A rope clamp's cam has to follow the rope lightly and shut by itself; this spring turns it. It sits round a 6.9 mm pin, between two ears of the cam 9 mm apart. From the pin's axis, with the cam shut, the cam offers a flat face 6.4 mm to the left, leaning 14° from upright, its top to the left, and running 10.7 mm down from the point nearest the axis. The fixed frame offers the inside of a fold, 9.5 mm away in the direction 28.5° above the right-hand horizontal, which is full for 18 mm downward along the fold. Across its width the fold is flat only for the 4 mm opposite the middle of the gap, and rounds in from there at a 5 mm inside radius. The cam swings 75° from shut. At 13° to 28° open it should press the rope with 1 to 8 N at a lever of 22 to 24 mm, and fully open the torque must stay below 200 N·mm. Water and mud reach it. 30,000 a year.

A torsion coil fits the ring of space round the pin and leaves both legs free to bear on the two faces. I wind it from 1.1 mm stainless 301 spring wire on an 11 mm mean diameter, 6.4 turns as fitted, and stress relieve it. The coil is 8.5 mm long in the 9 mm gap, and its inside, 9.9 mm, still clears the pin when wound up.

The rate is 190,000 × 1.1⁴ / (64 × 11 × 6.4) = about 62 N·mm per radian. A preload of 55° gives about 60 N·mm shut, and 3 to 4 N on the rope before the cam's own weight. Fully open it reaches about 140 N·mm, and the wire sees some 1,160 MPa, its curvature included. Opening the cam winds the coil tighter, as a torsion spring should work. The 10 mm leg presses on the cam's flat face. The 17 mm leg meets the fold 15.6 mm down, just inside its full part.

The part in FreeCAD (millimetres):

```python
"""Cam spring, drawn as fitted with the cam shut; free, it is unwound by the 55° of preload."""

from math import cos, radians, sin

import FreeCAD as App
import Part
from FreeCAD import Vector


def polar(length, angle, start=(0, 0)):
    return start[0] + length * cos(radians(angle)), start[1] + length * sin(radians(angle))


COIL_WIRE = 1.1
COIL_D = 11
COIL_PITCH = 1.15
COIL_TURNS = 6
FRAME_LEG, FRAME_LEG_AT, CAM_LEG, CAM_LEG_AT = 17, 39.5, 10, 192  # length, and where it leaves the coil
COIL_WRAP = 360 * COIL_TURNS + CAM_LEG_AT - FRAME_LEG_AT
COIL_LONG = COIL_PITCH * COIL_WRAP / 360
FRAME_LEG_TIP = Vector(*polar(FRAME_LEG, FRAME_LEG_AT - 90, polar(COIL_D / 2, FRAME_LEG_AT)), -COIL_LONG / 2)
CAM_LEG_TIP = Vector(*polar(CAM_LEG, CAM_LEG_AT + 90, polar(COIL_D / 2, CAM_LEG_AT)), COIL_LONG / 2)

helix = Part.makeHelix(COIL_PITCH, COIL_LONG, COIL_D / 2)
helix.Placement = App.Placement(Vector(0, 0, -COIL_LONG / 2), App.Rotation(Vector(0, 0, 1), FRAME_LEG_AT))
coil = helix.Edges[0]
coil_start = coil.valueAt(coil.FirstParameter)
coil_end = coil.valueAt(coil.LastParameter)
wire = Part.Wire([Part.makeLine(FRAME_LEG_TIP, coil_start), coil, Part.makeLine(coil_end, CAM_LEG_TIP)])

profile = Part.Wire(Part.Circle(FRAME_LEG_TIP, coil_start - FRAME_LEG_TIP, COIL_WIRE / 2).toShape())
spring = wire.makePipeShell([profile], True, False, 0)

result = spring
Part.show(result)
```
